In a 480 V servo motor each stator tooth carries one coil, and the coil next to it may belong to another phase. This piece insulates one side of a coil from the steel and from that neighbour.

- Tooth: 3.6 mm wide, from 14.25 to 20.75 mm off the motor axis; core 75 mm long; inner corners R0.4.
- The middle of the slot lies 15° from the tooth's centreline. The neighbouring coil has the same insulation beyond it.
- The coil is wound after this piece is in place, and must be shut in afterwards.
- A moulded foot, 2.5 mm high, stands on each end of the tooth beside this piece; the end turns bulge beyond it.
- The winding reaches about 120 °C; resin is cast round everything later.
- Every tenth of a millimetre here displaces copper.
- 480,000 a year.

Thin sheet insulates with the least loss of copper, so this is 0.2 mm PET, cut flat on a steel-rule die and folded along the core. At 120 °C PET is near its limit, but it folds well at this thickness.

The middle lies on the tooth's flank. One leg covers the back of the tooth tip, the other the yoke. The channel stays open for winding; then both legs fold over the coil along the middle of the slot. There they overlap by 3.5 mm, so no straight gap leads from the turns to the next coil.

The liner is 80 mm long and stands 2.5 mm out of the core at each end, level with the moulded foot. This lengthens the path from the wire round the edge to the steel. On the under leg an ear, 5 mm wide, runs 3 mm further at each end and parts the bulging end turns of neighbouring coils.

CAD program (CadQuery, mm):

```python
"""Slot liner. Lines one flank of a tooth. After winding, its legs are folded over the coil, where they overlap and shut it in."""

from math import cos, radians, sin, tan
import cadquery as cq

ROWS = 3
ROW_LENGTH = 25
STACK = ROWS * ROW_LENGTH
TEETH = 12
TOOTH_W = 3.6
TIP_BACK = 14.25
YOKE_AT = 20.75
LINER_T, LINER_OVERHANG, FLAP_PLAY = 0.2, 2.5, 0.02
UNDER_FLAP_END, FLAP_LAP, EAR_W, EAR_LENGTH = 20.8, 3.5, 5, 3  # the end is a radius; the ears lie between the end turns
UNDER_FLAP_GAP = LINER_T + 2 * FLAP_PLAY
SLOT_ANGLE = 180 / TEETH


def lean(depth, angle):
    return depth * tan(radians(angle))


def slot_edge(x, gap):
    """How far from its tooth's middle, at x, a face lies that keeps this gap to the middle of the slot."""
    return lean(x, SLOT_ANGLE) - gap / cos(radians(SLOT_ANGLE))


def slot_point(r, gap):
    """The point at radius r along the middle of the slot, set off by gap toward the tooth."""
    a = radians(SLOT_ANGLE)
    return (r * cos(a) + gap * sin(a), r * sin(a) - gap * cos(a))


over_end = UNDER_FLAP_END - FLAP_LAP


def skin(depth):
    tip, yoke, flank = TIP_BACK + depth, YOKE_AT - depth, TOOTH_W / 2 + depth
    under, over = UNDER_FLAP_GAP + depth, FLAP_PLAY + depth
    return [slot_point(UNDER_FLAP_END, under), (tip, slot_edge(tip, under)), (tip, flank),
            (yoke, flank), (yoke, slot_edge(yoke, over)), slot_point(over_end, over)]


part = (
    cq.Workplane("XY")
    .polyline(skin(0) + skin(LINER_T)[::-1])
    .close()
    .extrude(STACK / 2 + LINER_OVERHANG, both=True)
)
for depth, radius in ((0, 2 * LINER_T), (LINER_T, LINER_T)):
    for x, y in skin(depth)[1:-1]:
        part = part.edges("|Z").edges(cq.selectors.NearestToPointSelector((x, y, 0))).fillet(radius)

ears = (
    cq.Workplane("XY")
    .transformed(rotate=(0, 0, SLOT_ANGLE))
    .center(UNDER_FLAP_END - EAR_W / 2, -UNDER_FLAP_GAP - LINER_T / 2)
    .rect(EAR_W, LINER_T)
    .extrude(STACK / 2 + LINER_OVERHANG + EAR_LENGTH, both=True)
)

result = part.union(ears)
```
